A lifting arm is limited both ways by a rod that hangs from it and slides through a guide that turns in a fixed block.

- Datum: the centre of the rod end by which it hangs; distances run down the rod.
- The rod end has an M16 female thread, 28 mm deep, and ends 64 mm below its centre.
- The guide is a bronze piece 25 mm thick with a bore of 16.3 mm. Its middle travels from 108 to 268 mm. The rod leans by 1.5° when the upper buffer meets the block, and by 2.4° the other way when the lower one does.
- Two buffers, 15 mm thick with bores for a 16 mm rod, meet the guide's block. The upper one's lower face is at 87.5 mm, the lower one's upper face at 289 mm.
- An 8 mm thin nut backs the upper buffer; a self-locking nut 20 mm high backs the lower.
- Load: 10 kN of thrust on the upper buffer, 2 kN of pull on the lower.
- Spray and grit.
- 20 a year.

The guide's bore asks for a 16 mm rod, and the nuts for M16. Threading it all the way would be simple, but the thread would file the bronze and carry grit into it. So only the ends are threaded, and 220 mm between them stay plain.

Drawn 304 bar is smooth enough to slide as it comes, and doesn't rust where paint would rub off.

The rod starts 38 mm below the datum, which puts 26 mm of it into the rod end. The upper thread is 38 mm long and so also takes the thin nut. That nut stands 0.5 mm short of the rod end and can't lock it, so both are set with threadlocker. The lower thread is 42 mm long. It starts inside the lower buffer and leaves 14 mm beyond the locking nut. That makes the rod 300 mm long.

At the thread's 157 mm², 10 kN give 64 MPa. The rod's lean makes the block press harder on one side of the upper buffer. As the buffer gives 1 mm under 7.4 kN, the load of 10 kN shifts by 2.2 mm. These 22 N m bend the thread, which counts as 14.1 mm thick, with 79 MPa more. The sum, 143 MPa, stays under the 190 that 304 bears before it yields. Both ends have 1.5 mm chamfers to start the nuts.

CAD program (CadQuery, mm):

```python
"""Stop rod. Threaded at its ends only: the shank that slides in the guide is plain.
Here z = 0 is the rod's upper end, 38 mm below the brief's datum, and the rod runs down to z = -300."""

import cadquery as cq

STOP_ROD_D = 16
STOP_ROD_L = 300

result = (
    cq.Workplane("XY")
    .circle(STOP_ROD_D / 2)
    .extrude(-STOP_ROD_L)
    .faces("<Z or >Z")
    .edges()
    .chamfer(1.5)
)
```
